- This part spreads a sprung arm's load over the inside of a thin tin can.
- Datum: the can's vertical axis and the height of the shoulder.
- Can wall: 0.25 mm thick, 76.5 mm inside radius. Beads 1.2 mm deep and 6.4 mm wide project inward every 14.5 mm, from 14.5 mm above the shoulder to 101.5 mm below.
- A flat bar, 15 x 4 mm, runs from 125 mm below the shoulder to 47 mm above, its outer face 72 mm from the axis. It goes in from below.
- M3 screws pass from the wall into the bar at −117, −65.25 and +39 mm.
- A 12 mm round post stands on the bar at the shoulder and passes out through the wall.
- Load: 1.6 N·m about a vertical axis, from a sideways knock.
- Dry, indoors; two a year.

The bar alone would press on the wall 7.5 mm from its centreline, with 1.6 / 0.0075 = 213 N. The cradle has to widen that lever.

Three curved ribs, each 84 mm wide, follow the wall at the three screws. The lever becomes 42 mm and the force 38 N, or about 13 N a rib if they share it evenly. Each rib is 7 mm high: the middle one stands between two beads, the others beyond the last beads. Between the ribs the channel stays 0.3 mm clear of the beads.

The bar slides into a channel with 0.2 mm of play on each side. The ribs close round its back, so it cannot twist out, and a 2 mm end wall stops it at the top. Screw holes are 3.4 mm and the post's hole is 12.5 mm.

Powder-printed PA12 gives the curved ribs and the closed passages in one piece, without supports.

The part in FreeCAD (millimetres):

```python
"""Strip cradle. A channel for the backing strip, which slides in from below, with a rib at each screw that bears on the wall far to both sides. Origin on the strip's outer face at the shoulder, 72 mm out from the can's axis, Y up, Z outward."""

import math

import FreeCAD as App
import Part
from FreeCAD import Vector

CAN_R = 153 / 2
BODY_H = 235
BEAD_PITCH = 14.5
BEAD_DEPTH = 1.2
FLOOR_GAP = 62
M3_HOLE = 3.4
SHOULDER_Z = FLOOR_GAP + BODY_H / 2 + 3 * BEAD_PITCH
ROW_HEIGHTS = (106, FLOOR_GAP + BODY_H / 2 - 1.5 * BEAD_PITCH, 262)
STRIP_W, STRIP_T, STRIP_END, STRIP_R = 15, 4, 8, 72
CRADLE_W, CRADLE_BACK, CRADLE_RAIL, STRIP_PLAY = 84, 11, 2, 0.2
LINER_R, LAND_PAD = CAN_R - BEAD_DEPTH - 0.3, 7  # what lies inside a wall clears its beads, and bears on pads that fit between them
SADDLE_HOLE = 12.5
STRIP_FOOT, STRIP_TOP = ROW_HEIGHTS[0] - STRIP_END - SHOULDER_Z, ROW_HEIGHTS[-1] + STRIP_END - SHOULDER_Z


def curved_bar(radius, width, back, y, length):
    """A bar along Y from y, flat at z = -back, its outer face curved about the can's axis."""
    x = width / 2
    edge_z = math.sqrt(radius**2 - x**2) - STRIP_R
    arc = Part.Arc(Vector(x, y, edge_z), Vector(0, y, radius - STRIP_R), Vector(-x, y, edge_z)).toShape()
    sides = Part.makePolygon([Vector(-x, y, edge_z), Vector(-x, y, -back), Vector(x, y, -back), Vector(x, y, edge_z)])
    return Part.Face(Part.Wire([arc] + sides.Edges)).extrude(Vector(0, length, 0))


def hole(diameter, y):
    """A cutter along Z through the whole cradle."""
    return Part.makeCylinder(diameter / 2, CRADLE_BACK + CAN_R - STRIP_R + 2, Vector(0, y, -CRADLE_BACK - 1))


slot_w = STRIP_W + 2 * STRIP_PLAY
channel = curved_bar(LINER_R, slot_w + 2 * CRADLE_RAIL, STRIP_T, STRIP_FOOT, STRIP_TOP + CRADLE_RAIL - STRIP_FOOT)
ribs = [curved_bar(CAN_R, CRADLE_W, CRADLE_BACK, z - SHOULDER_Z - LAND_PAD / 2, LAND_PAD) for z in ROW_HEIGHTS]
part = channel.multiFuse(ribs).removeSplitter()

slot_depth = STRIP_T + STRIP_PLAY
part = part.cut(Part.makeBox(slot_w, STRIP_TOP - STRIP_FOOT, slot_depth, Vector(-slot_w / 2, STRIP_FOOT, -slot_depth)))
for z in ROW_HEIGHTS:
    part = part.cut(hole(M3_HOLE, z - SHOULDER_Z))
part = part.cut(hole(SADDLE_HOLE, 0))

result = part.removeSplitter()
Part.show(result)
```
